- Seals a plastic nose cap to the open front of a robot's shell, against rain and spray. Datum: the middle of the cap.
- Cap's back: 540 mm wide and 105 high, with an opening of 510 x 54 mm.
- Posts on the cap: eight, 12 mm in diameter, at 60 and 160 mm to each side and 37.5 mm above and below the middle. They touch the shell and hold the cap's back 2 mm off it.
- Shell's front: a flat lip along the top and one along the bottom, each 25 mm high. Between them, at the two ends, there is only the 1.9 mm edge of the side sheets, flush with the cap's ends.
- The cap is unscrewed now and then to reach lamps and camera.
- 100 a year.

The posts hold the gap at 2 mm, so 3 mm closed-cell EPDM foam is squeezed by a third. That seals without bowing the plastic cap between its screws, and the foam springs back when the cap comes off.

The outline follows the cap's back, 540 x 105 mm with a 510 x 54 mm opening. The foam is then about 25 mm wide along the lips and 15 at the ends. The ends are the weak place, because only a 1.9 mm sheet edge presses into the foam there. That edge meets the outermost 1.9 mm of the band, so the gasket runs right out to the cap's ends and has to be stuck on true.

Eight 12 mm holes let the posts through to the shell and also place the gasket when it is stuck on. They leave 4.5 mm of foam between post and opening.

It is laser-cut in one piece from self-adhesive sheet, so there is no joint at a corner and no die to pay for.

The part in FreeCAD (millimetres):

```python
"""Cap gasket. Closed-cell EPDM foam"""

import FreeCAD as App
import Part
from FreeCAD import Vector

SHELL_Y = 270  # half the width
ROOF_Z = 660
CEILING_Z = 555
FOAM_T = 3
CAP_OPENING = (510, 54)
CAP_POST_D = 12
CAP_H = ROOF_Z - CEILING_Z
CAP_SCREWS = [(y, z) for y in (-160, -60, 60, 160) for z in (15 - CAP_H / 2, CAP_H / 2 - 15)]


def rounded_plate(length, width, radius):
    """Plate of the foam's thickness, centred on the origin, with rounded corners"""
    plate = Part.makeBox(length, width, FOAM_T, Vector(-length / 2, -width / 2, 0))
    corners = [e for e in plate.Edges if e.BoundBox.ZLength > FOAM_T / 2]
    return plate.makeFillet(radius, corners)


gasket = rounded_plate(2 * SHELL_Y, CAP_H, 1)
gasket = gasket.cut(rounded_plate(*CAP_OPENING, 8))
for y, z in CAP_SCREWS:
    gasket = gasket.cut(Part.makeCylinder(CAP_POST_D / 2, FOAM_T, Vector(y, z, 0)))

result = gasket
Part.show(result)
```
